Five wires leave a circuit board and dive into a tube that turns up to a full turn each way. Something must hold them just before the tube, so that the twist never reaches their plugs.

Datum: the tube's axis and the board's top. Two standoffs with M3 threads, 12 mm high, stand at x −18, y ±31.2. The wires come from −x as a bundle 3.2 mm wide and 2.4 mm high, and need a bend radius of 5.9 mm to turn down into the tube. A cable tie 2.5 mm wide and 1 mm thick goes round them.

An encoder ring Ø23 turns about the axis, up to 4.5 mm above the board. Allow for 3 N from the wires in any direction. It sits under a closed lid, dry. No edge may cut insulation. Quantity: 6,000 a year.

Two posts and a place for a tie fit into one flat piece, so I blank it from 0.8 mm 304 strip. At 6,000 a year a compound die is worth having, and there is nothing to bend.

A bar 4 mm wide joins two round eyes with Ø3.4 holes. With 3 N in the middle of the 62 mm span it sees 3 × 62.4 / 4 / 0.43 = 109 MPa, and it stays 7.5 mm above the turning ring.

From the middle of the bar a tongue runs toward the tube. It is 3.2 mm wide, the same as the bundle, so the tie pulls wires and tongue together without pinching the outer wires. It stops 5.9 mm short of the axis, where the wires begin to bend down. Its tip widens to 5 mm, which keeps the tie from slipping off the end.

The inner corners are rounded 0.4 mm, and the pieces are tumbled to dull every edge.

The part in FreeCAD (millimetres):

```python
"""Large wire bridge. Spans the board's own two standoffs. The wires are tied to its tongue, so that their twist ends there and not in the plugs.
The origin is on the tube's axis, at the bridge's underside, 12 mm above the board's top."""

import math
import FreeCAD as App
import Part
from FreeCAD import Vector

CLEARANCE = {2.5: 2.9, 3: 3.4, 4: 4.5, 6: 6.6}
CARRIER_ANGLES = (120, 240)
BRIDGE = 0.8
BRIDGE_WIDTH = 4
TONGUE_HEAD = 1.2
WIRE_TIE = 1
BEND = 3.7  # bend radius of a wire, in diameters
DATA_WIRE = 0.8


def circle(diameter, angles):
    """Points on a bolt circle."""
    return [(diameter / 2 * math.cos(math.radians(a)), diameter / 2 * math.sin(math.radians(a))) for a in angles]


small_screw = 3
posts = 72
wire = 1.6
tube_wire = 1.6

carrier_screws = circle(posts, CARRIER_ANGLES)
bend = BEND * wire
bridge_x = carrier_screws[0][0]
bundle_width = max(2 * tube_wire, 3 * DATA_WIRE)

span = math.dist(*carrier_screws)
head_width = bundle_width + 1.8 * WIRE_TIE

strip = Part.makeBox(BRIDGE_WIDTH, span, BRIDGE, Vector(bridge_x - BRIDGE_WIDTH / 2, -span / 2, 0))
tongue = Part.makeBox(-bend - bridge_x, bundle_width, BRIDGE, Vector(bridge_x, -bundle_width / 2, 0))
head = Part.makeBox(TONGUE_HEAD, head_width, BRIDGE, Vector(-bend - TONGUE_HEAD, -head_width / 2, 0))
# the seam of each eye is turned into the strip
eyes = [Part.makeCylinder(small_screw + 0.5, BRIDGE, Vector(x, y, 0)).rotated(Vector(x, y, 0), Vector(0, 0, 1), -90 if y > 0 else 90)
        for x, y in carrier_screws]
bridge = strip.multiFuse([tongue, head] + eyes).removeSplitter()

corners = [e for e in bridge.Edges
           if e.BoundBox.ZLength > BRIDGE / 2 and abs(e.CenterOfMass.y) < carrier_screws[0][1] - 1]
bridge = bridge.makeFillet(BRIDGE / 2, corners)

for x, y in carrier_screws:
    bridge = bridge.cut(Part.makeCylinder(CLEARANCE[small_screw] / 2, BRIDGE + 2, Vector(x, y, -1)))

result = bridge
Part.show(result)
```
